- One of two toothed discs that pull a robot's plastic track. This one takes the torque from the hub.
- Track: pins 7.7 mm apart in round knuckles of 3.6 mm diameter. One turn must move it 154 mm.
- Across, inward from the middle plane between the two discs: the link's body ends at 13.4 mm, and bare knuckle stubs go on to 17.5 mm. The disc works on the stubs, against spacers that end at 14 mm.
- Hub: 9 mm diameter with one flat 3.5 mm from the axis. The disc slides on.
- Three M3 spacers on a 10 mm radius, 120° apart, lead to the other disc. Both rows of teeth must line up.
- The track bends by only 32° here, so few teeth share 17 N of pull, in either direction. Torque is 0.42 N m.
- Dry and dusty; 4,000 a year.

154 / 7.7 gives 20 teeth on a pitch radius of 24.6 mm. With teeth 18° apart, about two knuckles are seated, so a leaning flank could let the track climb. Each flank is instead an arc of 5.4 mm radius about the next pin, square to the pull, with 0.5 mm of play. Tips reach 53 mm across.

The disc is 2 mm thick, so it runs from 14 to 16 mm, inside the stubs' length. If one tooth takes all 17 N, its 3.1 mm root sees about 17 x 1.8 / 3.2 = 10 MPa. Aluminium 5052-H32 is ample.

Laser cutting gives the tooth form and the D-shaped hole in one pass, with no die to pay for at 4,000 a year. The hole has 0.1 mm of play round the hub.

Twenty teeth do not divide by three spokes, so a disc fitted one spoke round would put its teeth out of line. A 3 mm index hole marks the right spoke. M3 screws in 3.4 mm holes still let the two discs turn against each other by 0.4 mm at 10 mm radius, which is 1 mm at the teeth. So while the screws are tightened, a close-fitting rod goes through both index holes, and a stepped plug centres the discs by this one's D-shaped hole and the other's 4.3 mm centre hole. With the rod alone they could still swing about it, by 0.7 mm at the far teeth. Three windows lighten the disc.

The model, in CadQuery:

```python
"""Inner sprocket disc. Its axis is z. The face at z = 2 lies against the spacers, 14 mm from the middle plane; the face at z = 0 is 16 mm from it."""

import math
import cadquery as cq

SHEET = 2  # thickness of the disc
M3_CLEAR = 3.4
PITCH = 7.7
KNUCKLE_R = 1.8
SPROCKET_SPACER_R = 10
TEETH, TOOTH_TIP_D = 20, 53
TOOTH_PLAY, TOOTH_TIP_R = 0.5, 1.3  # from a flank to its knuckle; only two knuckles are seated, so the flanks stand square to the pull
PITCH_R = PITCH / 2 / math.sin(math.pi / TEETH)
TOOTH_ROOT_R, TOOTH_ROOT_FILLET = PITCH_R - KNUCKLE_R, 1.6
SPOKES, WINDOW_R, WINDOW_ANGLE, WINDOW_CORNER = 3, (10.5, 17.5), 75, 1
INDEX_R, INDEX_D = 17.5, 3
COUPLING_D = 9  # the hub
COUPLING_FLAT = 3.5
COUPLING_PLAY = 0.1


def disc_openings(spacer_r):
    """Three windows, a spacer hole in each spoke, and the index hole that lines two discs up."""
    half = math.radians(WINDOW_ANGLE / 2)
    inner, outer = WINDOW_R
    c, s = math.cos(half), math.sin(half)
    window = (
        cq.Workplane("XY")
        .moveTo(-inner * c, inner * s)
        .lineTo(-outer * c, outer * s)
        .threePointArc((-outer, 0), (-outer * c, -outer * s))
        .lineTo(-inner * c, -inner * s)
        .threePointArc((-inner, 0), (-inner * c, inner * s))
        .close()
        .extrude(SHEET)
        .edges("|Z")
        .fillet(WINDOW_CORNER)
    )
    windows = cq.Workplane("XY").polarArray(0, 0, 360, SPOKES).eachpoint(window.val())
    spacer_holes = cq.Workplane("XY").polarArray(spacer_r, 0, 360, SPOKES).circle(M3_CLEAR / 2).extrude(SHEET)
    index_hole = cq.Workplane("XY").center(INDEX_R, 0).circle(INDEX_D / 2).extrude(SHEET)
    return windows.union(spacer_holes).union(index_hole)


def sprocket_blank():
    chord, flank = PITCH_R * math.cos(math.pi / TEETH), PITCH - KNUCKLE_R - TOOTH_PLAY

    def half_width(x):  # each flank is an arc about the next pin, as on a roller chain's sprocket
        return math.sqrt(flank**2 - (x - chord) ** 2) - PITCH / 2

    foot, tip = TOOTH_ROOT_R - KNUCKLE_R, TOOTH_TIP_D / 2
    middle = (chord + tip) / 2
    tooth = (
        cq.Workplane("XY")
        .moveTo(foot, -half_width(chord))
        .lineTo(chord, -half_width(chord))
        .threePointArc((middle, -half_width(middle)), (tip, -half_width(tip)))
        .lineTo(tip, half_width(tip))
        .threePointArc((middle, half_width(middle)), (chord, half_width(chord)))
        .lineTo(foot, half_width(chord))
        .close()
        .extrude(SHEET)
        .edges("|Z")
        .edges(">X")
        .fillet(TOOTH_TIP_R)
    )
    teeth = cq.Workplane("XY").polarArray(0, 0, 360, TEETH).eachpoint(tooth.val())
    return (
        cq.Workplane("XY")
        .circle(TOOTH_ROOT_R)
        .extrude(SHEET)
        .union(teeth)
        .edges("|Z")
        .filter(lambda e: math.hypot(e.Center().x, e.Center().y) < TOOTH_ROOT_R + 0.01)
        .fillet(TOOTH_ROOT_FILLET)
    )


# D hole, driven by the hub's flat
hole_r, flat = COUPLING_D / 2 + COUPLING_PLAY, COUPLING_FLAT + COUPLING_PLAY
flat_half = math.sqrt(hole_r**2 - flat**2)
d_hole = (
    cq.Workplane("XY")
    .moveTo(flat, flat_half)
    .threePointArc((-hole_r, 0), (flat, -flat_half))
    .close()
    .extrude(SHEET)
)

result = sprocket_blank().cut(disc_openings(SPROCKET_SPACER_R)).cut(d_hole)
```
